The first segment of a robot's thumb needs a cover on one side; a matching half meets it in the middle plane. We make 1,000 hands a year. Datum: the thumb's root axle, x to the back, z up, depths from the middle plane.

A steel side plate has its outer face at 8.52 mm. On it stand two screw heads, 4.5 mm across and 0.5 mm high, at (0, 0) and (-12.5, 49.2), and the end of a loose 2 mm pin at (-5.3, -5.2), which reaches 9 mm and must be kept in. The plate has M1.6 threads at (1.2, 8.1) and (-9.4, 43.1). Moving links inside reach 6.81 mm and come close to the rear edge when the thumb is bent; the heads of their pins, at the top and at the root, reach 7.71 mm. The thumb's tip leaves at the top, the bracket at the bottom, and the drive's tail needs room at the heel.

Objects are squeezed against the rear edge. The plastic must not creep loose under its screws.

A half shell with draft from the middle plane outward comes straight out of a two-part mould, so it is moulded in PC-ABS. The wall round the edge is 1.2 mm, and 1.8 mm at the rear where it presses on objects; the side face is 1.6 mm. Inside that edge a relief, 7.2 mm deep from the middle plane, keeps 0.39 mm from the links.

The shell rests on the side plate and is 10.1 mm deep. Without a relief it does not lie flat: the rounded inside corner of the heel bites 0.25 mm into the plate's lower front corner, near (-17.3, -3.5), over the last 0.3 mm of depth. So that inside corner is cut back by 0.45 mm down to the plate's face. This keeps 0.2 mm from the plate, where the shell can shift by 0.1 mm, and leaves about 0.8 mm of wall there. Blind recesses 4.8 mm across fit over the two screw heads with 0.15 mm all round and place it for its own screws, whose 2 mm shoulders then keep it within 0.1 mm in their 2.2 mm holes. A third, smaller recess shuts in the loose pin.

Two M1.6 shoulder screws hold it. Each head sits in a counterbore over a 0.8 mm floor, and the shoulder is as long as that floor is thick. The screw tightens on steel, and the plastic is held without being squeezed, so it cannot creep loose.

The shell is open at the top for the thumb's tip, at the root for the bracket and at the heel for the drive's tail.

The part in build123d (millimetres):

```python
"""Thumb shell near.

The origin is the middle of the thumb's swing axis, with y = 0 in the middle plane and depths toward -y.
The brief's datum, the root axle, is at THUMB_ROOT: x -32.5, z -3.7.
"""

import cmath
import math
from functools import cache
from build123d import *

DRAFT = 1
SHEET = 1.52
SHOULDER_D, SHOULDER_PLAY = {1.6: 2, 2: 2.8}, 0.2  # the covers' screws tighten on a shoulder, metal on metal, and only hold the plastic
PIN_D = 2
THUMB_ROOT = complex(-32.5, -3.7)
THUMB_JOINT = complex(-45, 45.5)
SPRING_HEAD = complex(-37.8, -8.9)
THUMB_DOWEL_L = 18  # the spring's pin slips through both side plates, and the shells shut it in
AXLES = (THUMB_ROOT, THUMB_JOINT)
AXLE_HEAD_D = 4.5
SHELL_SCREWS = [complex(-41.9, 39.4), complex(-31.3, 4.4)]
SIDE_Y = 7
SHELL_HALF = 10.1
SHELL_WALL = 1.2
SHELL_HEAD_D, SHELL_FLOOR = 2.8, 0.8  # the floor under a shell screw's head is as thick as its shoulder is long
SHELL_SEAT = SIDE_Y + SHEET + SHELL_FLOOR
SHELL_SIDE = [(-64.2, 31.3, 1.8), (-62.6, 12.5, 45), (-53.9, -9.2, 7), (-39.5, -12.4, 7), (-20.3, -3.2, 4), (-21.3, 9.6, 5), (-39.3, 53.3, 6.2), (-50.8, 50.6, 4.3), (-53.2, 36.2, 1.5)]
SHELL_ROUND = [4.5, 4.5, 2.2, 0.5, 2, 3, 0.5, 0.4, 0.4]
GRIP_EDGE, GRIP_WALL = 5, 1.8  # the edge that presses on the work has a thicker wall
SHELL_LEVELS = [(0, 0), (0.4, 0.09), (0.7, 0.33), (0.9, 0.68), (1, 1)]
SHELL_NOTCH = [(-18, -2), (-22.4, 0.5, 1), (-26.2, 6.2, 0.8), (-23.4, 9.8), (-18, 11)]
SHELL_MOUTHS = [[(-62.4, 26), (-45, 35.6), (-35, 36.4), (-30, 43), (-30, 58), (-62.9, 58)], [(-39.9, -15), (-15, -15), (-15, 13), (-30, 8), (-39.9, -6)]]
SHELL_WINDOW, SHELL_WINDOW_W = [(-52.6, -11), (-43.6, -14), (-42.4, -9), (-50.4, -6)], 10  # in the heel, over the tail cup
LINK_RELIEF, LINK_RELIEF_Y = [(-23, 9), (-26.5, 13.5), (-29, 9)], 7.2  # inside the grip wall, for the links of a fully bent thumb
PLATE_CORNER, PLATE_GAP = [(-51.3, -3), (-50, -7.4, 1.2), (-47, -7.4), (-47, -3)], 0.2  # the side plate's corner in the heel, and the shell's distance from it


def xz(p):
    return p.real, p.imag


def slope(degrees):
    return math.tan(math.radians(degrees))


def across(p, y=0):
    """The place of a pin through p, its z toward -y."""
    return Pos(p.real, y, p.imag) * Rot(90, 0, 0)


def outline(corners, inset=0):
    """A closed wire through corners (u, v) or (u, v, radius), moved inward by inset (one number, or one for each edge)."""
    count = len(corners)
    points = [complex(*c[:2]) for c in corners]
    insets = inset if isinstance(inset, list) else [inset] * count
    ways = [(b - a) / abs(b - a) for a, b in zip(points, points[1:] + points[:1])]
    hand = math.copysign(1, sum((a.conjugate() * b).imag for a, b in zip(points, points[1:] + points[:1])))
    bends = []
    for k, corner in enumerate(corners):
        before, after = ways[k - 1], ways[k]
        angle = cmath.phase(after / before)
        point = points[k] + hand * (insets[k - 1] * after - insets[k] * before) / math.sin(angle)
        radius = max(corner[2] - hand * math.copysign(1, angle) * min(insets[k - 1], insets[k]), 0.2) if corner[2:] else 0
        leg = radius * abs(math.tan(angle / 2))
        crown = point + (after - before) / abs(after - before) * radius * (1 / math.cos(angle / 2) - 1)
        bends.append((point - before * leg, crown, point + after * leg))
    edges = []
    for (start, crown, end), following in zip(bends, bends[1:] + bends[:1]):
        if abs(end - start) > 1e-6:
            edges.append(Edge.make_three_point_arc(xz(start), xz(crown), xz(end)))
        if abs(following[0] - end) > 1e-6:
            edges.append(Edge.make_line(xz(end), xz(following[0])))
    return Wire(edges)


def prism(corners, plane, start, end, draft=0, inset=0):
    """The outline drawn out along the plane's normal; it narrows from start to end by the draft."""
    narrow = inset + abs(end - start) * slope(draft)
    if not draft:
        return Solid.extrude(plane.offset(start) * Face(outline(corners, inset)), plane.z_dir * (end - start))
    return Solid.make_loft([plane.offset(start) * outline(corners, inset), plane.offset(end) * outline(corners, narrow)], ruled=True)


def post(diameter, plane, length, draft=DRAFT):
    """A boss or core pin that widens along the plane's normal."""
    return Solid.make_cone(diameter / 2, diameter / 2 + length * slope(draft), length, plane)


@cache
def thumb_skin(inset=0, half=SHELL_HALF, roundness=1, under_grip=0):
    """The near half of the thumb's first segment, or of the room in it."""
    sections = []
    for level, share in SHELL_LEVELS:
        insets = [inset + roundness * share * r + level * half * slope(DRAFT) for r in SHELL_ROUND]
        insets[GRIP_EDGE] += under_grip
        sections.append(Plane.XZ.offset(level * half) * outline(SHELL_SIDE, insets))
    return Solid.make_loft(sections)


def thumb_room():
    return thumb_skin(SHELL_WALL, SIDE_Y + SHEET, 0.62, GRIP_WALL - SHELL_WALL)


def shell_mouths():
    upper, lower = SHELL_MOUTHS
    narrowed = Plane.XZ.offset(SIDE_Y + SHEET) * outline(upper, [0.2] * (len(upper) - 1) + [3.5])
    return [Solid.make_loft([Plane.XZ.offset(-1) * outline(upper), narrowed], ruled=True), prism(lower, Plane.XZ, -1, SIDE_Y + SHEET, DRAFT),
            prism(SHELL_WINDOW, Plane.XZ, -1, SHELL_WINDOW_W / 2, DRAFT)]


@cache
def make_thumb_shell_near():
    with BuildPart() as shell:
        add(thumb_skin())
        add(thumb_room(), mode=Mode.SUBTRACT)
        add(shell_mouths(), mode=Mode.SUBTRACT)
        add(prism(LINK_RELIEF, Plane.XZ, 0, LINK_RELIEF_Y, DRAFT), mode=Mode.SUBTRACT)
        add(prism(PLATE_CORNER, Plane.XZ, SIDE_Y + SHEET, 0, -DRAFT, -PLATE_GAP), mode=Mode.SUBTRACT)  # lets the shell lie flat on the plate
        add(prism(SHELL_NOTCH, Plane.XZ, 0, SHELL_HALF + 1, -DRAFT), mode=Mode.SUBTRACT)
        ends = [(SPRING_HEAD, PIN_D), *((p, AXLE_HEAD_D) for p in AXLES)]
        add([post(d + 0.3, Plane((p.real, -THUMB_DOWEL_L / 2 - 0.15, p.imag), z_dir=(0, 1, 0)), 2) for p, d in ends], mode=Mode.SUBTRACT)
        with Locations(*(across(p, -SHELL_HALF) for p in SHELL_SCREWS)):
            CounterBoreHole((SHOULDER_D[1.6] + SHOULDER_PLAY) / 2, (SHELL_HEAD_D + SHOULDER_PLAY) / 2, SHELL_HALF - SHELL_SEAT, 3)
    return shell.part


result = make_thumb_shell_near()
```
